Gas springs lift a van's side door, and each end needs a pivot that holds it clear of the structure. At one end the spring hangs from a door upright, at the other from a plate on the body; these two faces look at each other, 91.5 mm apart, and the spring should run straight between them. Its eyes are 10.1 mm wide with an 11 mm bore, and it pushes with 500 N when the door is open and about 600 N when it is shut, with 212 mm more of its rod pressed into the gas. An M8 bolt comes out of each face, with a nut 13 mm across flats. The eye must turn freely with the nut tight. The same pivot also carries the eyelet of a pull strap, 6 mm wide with a 12.6 mm bore. Rain gets at it whenever the door is open. 8,000 a year.

If the eye's middle sits 45.75 mm from either face, one part serves both ends. So the body is 40.5 mm long, followed by a 10.5 mm journal, 10.9 mm across. The journal is 0.4 mm longer than the eye, so the nut clamps the bush and the eye stays free.

With the door shut, the spring tilts the bush with 600 N x 45.75 mm = 27 N m. An 18 mm foot with an 8.5 mm bore needs about 10 kN of bolt force to stay shut, within an M8's reach.

The thin journal is the weak place. At its chamfered end the same 10 kN on 26.6 mm² is 376 MPa, which annealed 303 would not bear, so the bar must be cold-drawn to a yield of at least 500 MPa and the nut needs a set torque.

Stainless 303 turns freely from bar and doesn't rust under the moving eye. A 0.3 mm chamfer leads the eye on.

The model, in CadQuery:

```python
"""Strut bush."""

import cadquery as cq

STRUT_SPACER = 40.5
STRUT_EYE = 10.5

# (radius, z) points
STRUT_BUSH = [
    (4.25, 0),
    (9, 0),
    (9, STRUT_SPACER),
    (5.45, STRUT_SPACER),
    (5.45, STRUT_SPACER + STRUT_EYE - 0.3),
    (5.15, STRUT_SPACER + STRUT_EYE),
    (4.25, STRUT_SPACER + STRUT_EYE),
]

bush = cq.Workplane("XZ").polyline(STRUT_BUSH).close().revolve(360, (0, 0), (0, 1))

result = bush
```
